- First gear of a walking robot's drive, on the motor's shaft.
- Shaft: 1.0 mm steel with a flat 0.4 mm from the axis.
- It drives a steel wheel of 33 teeth, module 0.3, 20 degrees, profile shift -0.3, 6.3 mm away. The wheel's face is 0.9 mm wide.
- Datum: the motor's mounting face. The wheel's face lies from 3.0 to 3.9 mm out from it.
- The motor is changed in the field: it is drawn back through a 4.05 mm hole in its mounting plate with this gear on its shaft, while the wheel stays in place.
- Torque up to 0.95 mNm; 6,400 rpm in use, 9,000 free. Greased.
- Two a year.

Two limits meet here: the centre distance and the hole that the gear must leave through. The pair has 2 x 6.3 / 0.3 = 42 teeth, so the pinion gets 9. With a profile shift of +0.3, to match the wheel's -0.3, it measures 3.48 mm over the teeth and passes the 4.05 mm hole.

Nine teeth would need a shift of 0.47 to be free of undercut, so a little remains. The tooth load is only 0.95 / 1.35 = 0.7 N, and I accept it.

The blank is turned from brass C360, drilled, broached to a D and hobbed. The bore is 1.05 mm with its flat 0.425 mm from the axis. That leaves a film of epoxy round the shaft, while the flat carries the torque. About 0.54 mm of brass remains under the teeth.

The pinion is 1.5 mm wide and overlaps the wheel by 0.3 mm on each side, so the motor's place along its axis isn't critical.

The model, in FreeCAD:

```python
"""Motor pinion. z = 0 is its outer end, 4.2 mm out from the motor's mounting face; z runs toward the motor."""

import math
import FreeCAD as App
import Part
from FreeCAD import Vector

UP = Vector(0, 0, 1)
SOLDER_GAP = 0.05  # on the diameter of a soldered or glued seat; this one is glued
MODULE, SHIFT, BACKLASH = 0.3, 0.3, 0.05
PINION_TEETH = 9
PINION_W = 1.5
PINION_BORE = 1.05
MOTOR_FLAT = 0.4  # from the axis: keys the pinion on the motor shaft


def on_circle(centre, radius, angle):
    return Vector(centre[0] + radius * math.cos(math.radians(angle)), centre[1] + radius * math.sin(math.radians(angle)), 0)


def d_hole(d, flat):
    """A circle with a flat on +x."""
    corner = math.degrees(math.acos(flat / (d / 2)))
    start, middle, end = (on_circle((0, 0), d / 2, a) for a in (corner, 180, -corner))
    arc = Part.Arc(start, middle, end).toShape()
    return Part.Face(Part.Wire([arc, Part.LineSegment(end, start).toShape()]))


def tip_d(teeth, shift, module=MODULE):
    return module * (teeth + 2 + 2 * shift)


def gear_outline(teeth, shift, module=MODULE):
    """Involute teeth of 20 degrees, the first one on +x."""
    pitch, tip, pressure = module * teeth / 2, tip_d(teeth, shift, module) / 2, math.radians(20)
    base, root = pitch * math.cos(pressure), tip - 2.25 * module
    involute = lambda r: math.tan(math.acos(base / r)) - math.acos(base / r)
    thick = module * (math.pi / 2 + 2 * shift * math.tan(pressure)) - BACKLASH
    half = lambda r: math.degrees(thick / (2 * pitch) + involute(pitch) - involute(max(r, base)))
    radii = [root + (tip - root) * k / 2 for k in range(3)]
    edges = []
    for k in range(teeth):
        at, step = 360 * k / teeth, 360 / teeth
        up, down = ([on_circle((0, 0), r, at + way * half(r)) for r in radii] for way in (-1, 1))
        edges += [
            Part.Arc(*up).toShape(),
            Part.Arc(up[-1], on_circle((0, 0), tip, at), down[-1]).toShape(),
            Part.Arc(*down[::-1]).toShape(),
            Part.Arc(
                down[0],
                on_circle((0, 0), root, at + step / 2),
                on_circle((0, 0), root, at + step - half(root)),
            ).toShape(),
        ]
    return Part.Face(Part.Wire(edges))


teeth, bore = gear_outline(PINION_TEETH, SHIFT), d_hole(PINION_BORE, MOTOR_FLAT + SOLDER_GAP / 2)
pinion = teeth.extrude(UP * PINION_W).cut(bore.extrude(UP * PINION_W))

result = pinion
Part.show(result)
```
